- Sets a pump's dose by hand: the piston rod's collar runs forward until this part stops it.
- Datum: front face of the stop plate, on the pump's axis.
- Stop plate: aluminium, 12 thick, tapped M22 × 1 right through. A brass-tipped screw in its side clamps the thread.
- Collar: 14 across. Its front end rests 6 behind the datum and comes forward by the stroke, which must be adjustable from 1.6 to 50 mm.
- The collar's front end must stay covered at every setting, so that no finger gets ahead of it.
- The next plate stands 72 behind the datum.
- Load: 289 N forward, at each stroke.
- Turned by hand with the pump vented; wiped daily.
- Yearly need: 300.

The stop has to move through nearly 50 mm while hiding the collar, so I make it a hollow screw and let the collar strike the floor of its bore. It is turned from 303, which cuts freely and stands the wiping.

The bore is 16 across, 1 clear of the collar all round, and 56 deep. At the 50 mm stroke the floor stands 44 ahead of the plate, and the bore's mouth is level with the plate's rear face. The thread then still fills nearly all 12 mm of plate, and 6 mm of collar stays inside. At the shortest stroke the rear end stops more than 11 short of the next plate.

The thread covers 66 of the 86 mm length. Its thinnest section is about 138 mm², so 289 N gives 2 MPa. The head is 28 across and 12 thick, with a 2 mm chamfer for the fingers, and never reaches the plate.

The model, in build123d:

```python
"""Stroke knob. z = 0 is the front face of its head, and z points to the rear; the brief's datum lies at z = 24 + the stroke that is set."""

from build123d import *

EDGE = 0.5  # edge breaks and lead-ins


def tube_end(d, z, way, chamfer=EDGE):
    """The two points of a chamfered end, in rising order; way is -1 at the lower end and 1 at the upper."""
    return [(d, z - way * chamfer), (d - 2 * chamfer, z)][::way]


def mouth(d, z, way, chamfer=EDGE):
    """The two points of a bore's lead-in, in rising order."""
    return [(d, z - way * chamfer), (d + 2 * chamfer, z)][::way]


KNOB_D = 28
KNOB_HEAD = 12
KNOB_CHAMFER = 2
KNOB_THREAD = 22
KNOB_L = 86
KNOB_BORE, KNOB_BORE_L = 16, 56  # the collar stops on this bore's floor, and at no setting leaves the bore
KNOB = ([*tube_end(KNOB_D, 0, -1, KNOB_CHAMFER), *tube_end(KNOB_D, KNOB_HEAD, 1), (KNOB_THREAD, KNOB_HEAD), *tube_end(KNOB_THREAD, KNOB_L, 1, 0.8)],
        [(0, 0), (0, KNOB_L - KNOB_BORE_L), (KNOB_BORE, KNOB_L - KNOB_BORE_L), *mouth(KNOB_BORE, KNOB_L, 1)])


def half_section(outside, inside=None):
    """Half section of a round piece, from its (diameter, z) points."""
    inside = inside or [(0, outside[0][1]), (0, outside[-1][1])]
    corners = list(dict.fromkeys([*outside, *reversed(inside)]))
    with BuildSketch(Plane.XZ) as section:
        Polygon(*[(d / 2, z) for d, z in corners], align=None)
    return section.sketch


section = KNOB

with BuildPart() as piece:
    revolve(half_section(*section), Axis.Z)

result = piece.part
```
